A cargo multicopter stands on four of these, 80 a year. Heights are from the ground. A rubber foot 12 mm thick closes the lower end and a cap the upper one; both are made for 40 mm square tube and plug 10 mm in. A frame rail passes beside it at 620 mm, with a 3 mm plate between. Three horizontal M8 bolts cross it at right angles to the rail: at 611 and 629 mm, set 9 mm to either side of the centre line, and at 470 mm on it, through the plate alone. At 300 mm a lifting eye needs an M8 bolt parallel to the rail, pulling 200 N. M8 bolts run in 12 mm crush sleeves. The worst landing puts 1,470 N up into the foot and 735 N of drag from any side.

Drag decides the section. Along the rail it bends the leg at the 470 mm bolt with 735 N x 470 mm = 345 N m. A 40 x 40 x 2 tube in 6061-T6 takes that at 95 MPa, plus 6 MPa from the upward load, well under half its yield. The bolt holes there lie in the walls beside the bending axis and cost almost nothing. Sideways the plate hardly helps, and at the 611 mm bolt the holes cut the stressed walls: 449 N m over 2,830 mm³ gives 158 MPa, still below the 276 MPa yield.

The tube runs from 12 to 648 mm, so 636 mm long. That leaves 19 mm above the top bolt, enough for the cap's plug to clear its sleeve.

For every bolt the near wall is drilled 12.2 mm to pass the sleeve and the far wall 9 mm to stop it. Sawing and a drill jig do all the work; clear anodising follows.

CAD program (build123d, mm):

```python
"""Leg, drawn lying down: x runs up it from its middle, which stands 330 mm above the ground; z runs along the rail."""

from functools import cache
from build123d import *

FRAME_Z = 620
TUBE, TUBE_WALL = 40, 2
HALF = TUBE / 2
LEG_TOP = 648
LEG_BOLT = 9
BRACE_REACH = 85
BRACE_DROP = 150
FOOT_H = 12
LEG_L = LEG_TOP - FOOT_H
SLEEVE_D = {6: 10, 8: 12}
SLEEVE_PLAY = 0.2
EYE_Z = 300
CLEAR = {3: 3.4, 4: 4.5, 5: 5.5, 6: 6.6, 8: 9}  # ISO 273 medium
DOWN = (Align.CENTER, Align.CENTER, Align.MAX)


def facing(origin, way):
    return Plane(origin, z_dir=way).location


def side_holes(places, d, depth):
    with Locations(*places):
        Cylinder(d / 2, depth, align=DOWN, mode=Mode.SUBTRACT)


def mouths(upright=(), across=()):
    """Where crush sleeves enter a tube along x, and their bolts: upright (x, bolt) from +z, across (x, z, bolt) from +y."""
    return [(Pos(x, 0, HALF), bolt) for x, bolt in upright] + [(facing((x, HALF, z), (0, 1, 0)), bolt) for x, z, bolt in across]


def frame_tube(length, sleeved):
    """40 x 40 x 2 tube along x; the near wall passes each sleeve, the far wall only its bolt."""
    with BuildPart() as tube:
        with BuildSketch(Plane.YZ):
            Rectangle(TUBE, TUBE)
            Rectangle(TUBE - 2 * TUBE_WALL, TUBE - 2 * TUBE_WALL, mode=Mode.SUBTRACT)
        extrude(amount=length / 2, both=True)
        for mouth, bolt in sleeved:
            side_holes([mouth], CLEAR[bolt], TUBE)
            side_holes([mouth], SLEEVE_D[bolt] + SLEEVE_PLAY, HALF)
    return tube.part


BRACE_HOLES = [(-LEG_BOLT, -LEG_BOLT), (LEG_BOLT, LEG_BOLT), (-BRACE_REACH, 0), (0, -BRACE_DROP)]  # out along the rail, up: through leg and rail, rail alone, leg alone
LEG_MID = FOOT_H + LEG_L / 2
LEG_MOUTHS = mouths([(EYE_Z - LEG_MID, 8)], [(FRAME_Z + z - LEG_MID, y, 8) for y, z in BRACE_HOLES if y > -HALF])


@cache
def make_leg():
    return frame_tube(LEG_L, LEG_MOUTHS)


result = make_leg()
```
